Each of the drone's two motor nacelles needs a tail piece that fairs it down toward the propeller and lets the motor's cooling air out. We need 400 a year.

Measure aft from the nacelle's end, about the motor's axis. The nacelle is 64 mm across. A metal ring in it has a 59.8 mm bore and ends in a 64 mm collar, whose rear face is at 1.55 mm. The motor's bell turns inside: 35 mm across as far as 18 mm, then narrowing. The propeller's hub sweeps a 40 mm circle from 23 mm on. Forward of −17 mm the bore is taken up by the motor's mount.

A 2.2 × 6.5 mm tapping screw comes in from below at −8 mm, through 3 mm holes in nacelle and ring. The piece has to come off for motor repairs. It sees warm air, sun and vibration.

Removal for repairs asks for a plug fit and one screw. A spigot of 59.4 mm diameter slides 13.5 mm into the ring, and a shoulder stops against the collar. The screw bites into a boss that brings the wall there to 3.6 mm.

Outside, the cowl continues the nacelle's 64 mm as far as 6 mm, then tapers to 43 mm at its end, 22 mm back and 1 mm short of the hub. The mouth is 39 mm wide inside. The air has at least 3 mm all round between the cone and the bell's rear corner.

I print it in ASA, standing on its mouth. The cone leans about 33° from upright, and the boss grows out of the wall on a 4 mm ramp, so neither needs support. Walls are 1.7 to 2.1 mm on the cone and 1.6 mm on the spigot.

The model, in CadQuery:

```python
"""Cowl. z runs aft from the nacelle's end; the spigot fits the motor ring's skirt. Air leaves between its mouth and the motor's bell."""

import cadquery as cq

NACELLE_R = 32
SKIRT_BORE, COLLAR_T = 59.8, 1.5  # the ring's skirt ends in the dark collar ahead of the cowl
COWL_L, COWL_BAND, COWL_END_R, COWL_SPIGOT, COWL_SCREW = 22, 6, 21.5, 12, 8
PILOT = 1.7


def revolved(outline):
    """A turned piece about z, from its outline of (radius, height)."""
    return cq.Workplane("XZ").polyline(outline).close().revolve(360, (0, 0, 0), (0, 1, 0))


spigot, seat = SKIRT_BORE / 2 - 0.2, COLLAR_T + 0.1
cowl = revolved([(spigot, seat), (NACELLE_R, seat), (NACELLE_R, COWL_BAND), (COWL_END_R, COWL_L), (COWL_END_R - 2, COWL_L), (COWL_END_R - 2, COWL_L - 0.8),
                 (NACELLE_R - 2, COWL_BAND), (spigot - 1.6, COWL_BAND - 3), (spigot - 1.6, -COWL_SPIGOT), (spigot - 0.6, -COWL_SPIGOT), (spigot, 0.6 - COWL_SPIGOT)])
boss = (
    cq.Workplane("YZ")
    .polyline([(1.4 - spigot, seat - 2), (1.4 - spigot, -COWL_SPIGOT), (3.6 - spigot, -COWL_SPIGOT), (3.6 - spigot, seat - 6)])
    .close()
    .extrude(4, both=True)
)  # boss for the screw
pilot = cq.Workplane("XZ", origin=(0, -spigot, -COWL_SCREW)).circle(PILOT / 2).extrude(6, both=True)

result = cowl.union(boss).cut(pilot)
```
